Tyre for a small robot that balances on two wheels and drives on smooth indoor floors. It must grip, leave no marks and come off by hand when worn. Ten are needed a year, with no money for a bought metal mould; the shop can print rigid plastic only.

- Rim: 114 mm across and 16.5 mm wide. At mid-width it has twelve pockets, evenly spaced, each 15 degrees long, 1.6 mm deep and 6.4 mm wide at the surface, with 45 degree flanks.
- Outside diameter: 120 mm.
- Weight on each wheel: about 8 N. Drive: up to 0.18 N·m, both ways.
- If the robot is lifted with its drives on, the wheel can run up to 1,130 rpm. The tyre must stay on.

Ten a year and no soft filament point to casting: two-part silicone in a two-piece mould, whose halves can be printed. The core parts at the middle of the lugs, and their 45 degree flanks let both halves draw straight off.

The bore is 113 mm, so the tyre is stretched by 1 mm and needs no glue. The wall is 3.5 mm. Twelve lugs, 1.6 mm high, fill the rim's pockets and stop the tyre creeping round or walking off sideways.

The runaway case sets the hardness. At 1,130 rpm the hoop stress is about 0.056 MPa. Silicone of 60 Shore A, at roughly 3.6 MPa modulus, grows 0.9 mm in radius; less the 0.5 mm of stretch, it lifts 0.4 mm and the lugs stay engaged. At 40 Shore A it would lift nearly the lugs' whole height and could be thrown. Grip and marking still need a test on the floor.

The model, in build123d:

```python
"""Tyre. Cast in silicone of 60 Shore A, and stretched on to the rim."""

from build123d import *

WHEEL_D = 120.0
WHEEL_W = 16.5
TYRE_T, TYRE_STRETCH = 3.0, 1.0  # the tyre's bore is that much under the rim
LUGS, LUG_ARC, LUG_W, LUG_H = 12, 15.0, 6.4, 1.6  # inside the tyre, in pockets of the rim
UP = (Align.CENTER, Align.CENTER, Align.MIN)


def lugs(radius):
    """They stand inward from that radius, with flanks at 45 degrees, and keep the tyre from creeping round or off its rim."""
    with BuildPart() as row:
        with BuildSketch(Plane.XZ.rotated((0, 0, -LUG_ARC / 2))):
            with Locations((radius, WHEEL_W / 2)):
                Trapezoid(LUG_W + 2 * LUG_H, 2 * LUG_H, 45, rotation=90)
        lug = revolve(axis=Axis.Z, revolution_arc=LUG_ARC, mode=Mode.PRIVATE)
        with PolarLocations(0, LUGS):
            add(lug)
    return row.part


bore = (WHEEL_D - TYRE_STRETCH) / 2 - TYRE_T
with BuildPart() as tyre:
    Cylinder(WHEEL_D / 2, WHEEL_W, align=UP)
    Hole(bore)
    add(lugs(bore))

result = tyre.part
```
